One small bracket should do two jobs all over a foam cutter's frame of slotted aluminium profile. With 22 on each machine, that makes 264 a year. Take the inner corner between the two frame faces as datum.

As a joint, it ties two profiles that meet at a right angle. Both have slots 15 mm either side of the bracket's centreline, for M6 nuts. It carries up to 400 N along the corner line.

As a shelf, it is fixed to one face of a profile whose nearest slot runs 15 mm below the top edge. It holds a cable tray 70 mm wide that must hang just clear of the frame, with two M6 screws 30 mm apart on the tray's centreline. Allow 150 N there for a person leaning on it. The face it is fixed to may be only 30 mm deep. Indoors, dry.

The tray sets the long leg. Half of 70 mm plus 3 mm of air puts its holes 38 mm from the corner, and the leg ends at 55. The short leg has its holes at 15 mm, on the slot, and stops at 28 so that it stays within a 30 mm face. Both legs are 60 wide with 6.6 mm holes at ±15, so either can lie on a profile.

As a shelf, 150 N at 38 mm bends a 60 x 3 section to 150 x 38 / 90 = 63 MPa, or about 80 across the screw holes, well under what S235 bears. As a joint it is loaded in the plane of its legs and sees less.

The blank is laser-cut and bent once, with an inside radius of 3 mm, then powder coated. Free corners have a 6 mm radius.

CAD program (CadQuery, mm):

```python
"""Corner angle."""

import cadquery as cq

BOTH = (-1, 1)
CELL = 30
HALF = CELL / 2
ANGLE_T = 3
PLATE_R = 6
CLEAR = {3: 3.4, 4: 4.5, 5: 5.5, 6: 6.6, 8: 8.5}
ANGLE_REACH = 38

t = ANGLE_T
width, a, b = 60, 55, 28
holes_a = [(ANGLE_REACH, s * HALF) for s in BOTH]
holes_b = [(s * HALF, HALF) for s in BOTH]

bent = (
    cq.Workplane("XZ")
    .polyline([(0, 0), (a, 0), (a, t), (t, t), (t, b), (0, b)])
    .close()
    .extrude(width / 2, both=True)
    .edges(cq.selectors.NearestToPointSelector((t, 0, t)))
    .fillet(t)
    .edges(cq.selectors.NearestToPointSelector((0, 0, 0)))
    .fillet(2 * t)
    .edges("|Z and >X")
    .fillet(PLATE_R)
    .edges("|X and >Z")
    .fillet(PLATE_R)
)

result = (
    bent.copyWorkplane(cq.Workplane("XY", origin=(0, 0, t)))
    .pushPoints(holes_a)
    .hole(CLEAR[6], t)
    .copyWorkplane(cq.Workplane("YZ", origin=(t, 0, 0)))
    .pushPoints(holes_b)
    .hole(CLEAR[6], t)
)
```
